Under the load deck of a carrier robot, this part gives the screen mast something solid to be screwed to, through the deck plate.

- Datum: the middle plane, and y forward from the drive axle, in mm. The part's top lies against the deck plate's underside.
- Two steel deck rails run fore and aft. Their inner edges are at x ±150 and they end at y 312. Steel ribs from further aft meet the part from below at x ±107.
- Mast screws: four M6 from above, at (±90, 294) and (±90, 319).
- An electrical socket, 46 × 14, passes through at (0, 316). Its ears are held from below by M3 screws at (±31, 316).
- A press on the screen puts 66 N m on the joint, tipping the mast rearward.
- The mast's foot begins at y 284.
- In front of the part, a bellows is taped to the deck plate's underside. The tape begins at y 329.
- 300 a year.

The mast tips about the rear edge of its foot, so the front pair of screws does most of the work. With levers of 35 and 10 mm, 66 N m puts about 870 N on each front screw. S235 plate of 6.35 holds a full 6 mm of M6 thread, so the screws go straight into the plate, with no nuts to hold under the deck.

The plate is laser cut, 300 × 48, to fill the space between the rails and be welded to them. The ribs stop it from twisting. It is tapped, and powder coated with the deck frame after welding.

The socket's opening is 48 wide and runs out through the front edge. A closed one would leave a strip of only 4 mm there. Its two inner corners have a radius of 6. The M3 threads for the ears lie 7 to each side of it.

The model, in CadQuery:

```python
"""Mast seat. y = 0 is its rear edge, 280 forward of the drive axle, and z = 0 its underside."""

import cadquery as cq

PAD = 6.35
SIDES = (-1, 1)
RAIL_TIP = 150
MAST_SEAT_Y = (280, 328)
FOOT_SCREWS = [(s * 90, y) for s in SIDES for y in (294, 319)]
MAST_SLOT = (48, 10)
MAST_SLOT_Y = 316
EAR_SCREW_X = 31

EAR_SCREWS = [(s * EAR_SCREW_X, MAST_SLOT_Y) for s in SIDES]

aft, fore = MAST_SEAT_Y
slot_rear, slot_front = MAST_SLOT_Y - 16, fore + 10

slot = (
    cq.Workplane("XY", origin=(0, -aft, 0))
    .center(0, (slot_rear + slot_front) / 2)
    .rect(MAST_SLOT[0], slot_front - slot_rear)
    .extrude(PAD)
    .edges("|Z")
    .fillet(6)
)

result = (
    cq.Workplane("XY")
    .box(2 * RAIL_TIP, fore - aft, PAD, centered=(True, False, False))
    .faces(">Z")
    .workplane(origin=(0, -aft, PAD))
    .pushPoints(FOOT_SCREWS)
    .hole(6)
    .pushPoints(EAR_SCREWS)
    .hole(3)
    .cut(slot)
)
```
